Four of these hold a bed plate level above the steel carrier that moves it, so 400 a year. The gap between the carrier's top and the plate's underside is 17.5 mm.

An M4 screw passes through plate, spacer and carrier at each corner. The carrier's hole is 4.5 mm, and its edges are 9 mm from the hole's centre on two sides. The plate's hole is 4.8 mm.

Plate, case block and load weigh about 7.2 kg together. Assume that one corner may briefly take all of it, 71 N, besides the screw's clamping force. The bed is pushed to and fro with up to 60 N. Dry, indoors.

Length and bore follow from the gap and the screw: 17.5 mm long, 4.5 mm bore. What I can choose is the outside and the material.

I take 12 mm acetal rod as it comes. The lathe only drills it and parts it off, and nothing needs plating afterwards. A radius of 6 mm leaves 3 mm to the carrier's edges, so the whole end face is supported.

That face has π/4 × (12² − 4.5²) = 97 mm². The full 71 N on one spacer is 0.7 MPa, which acetal carries easily. The screw's clamping adds more, so it should be tightened only moderately. Aluminium would stand a harder screw, but this joint doesn't need one: the 60 N push is shared by four corners.

The model, in FreeCAD:

```python
"""Bed spacer."""

import FreeCAD as App
import Part
from FreeCAD import Vector

CLEAR = {2: 2.4, 2.2: 2.6, 2.9: 3.3, 3: 3.4, 3.5: 4, 4: 4.5, 4.2: 4.7, 5: 5.5}
STEEL_T = 2.5
ROD_Z = 71
BUSH_SEAT = 11
CARRIER_Z = ROD_Z + BUSH_SEAT
BED_T = 3
BED_TOP = 105
BED_SPACER_D = 12
BED_SPACER_L = BED_TOP - BED_T - CARRIER_Z - STEEL_T


def make_bed_spacer():
    spacer = Part.makeCylinder(BED_SPACER_D / 2, BED_SPACER_L)
    return spacer.cut(Part.makeCylinder(CLEAR[4] / 2, BED_SPACER_L))


result = make_bed_spacer()
Part.show(result)
```
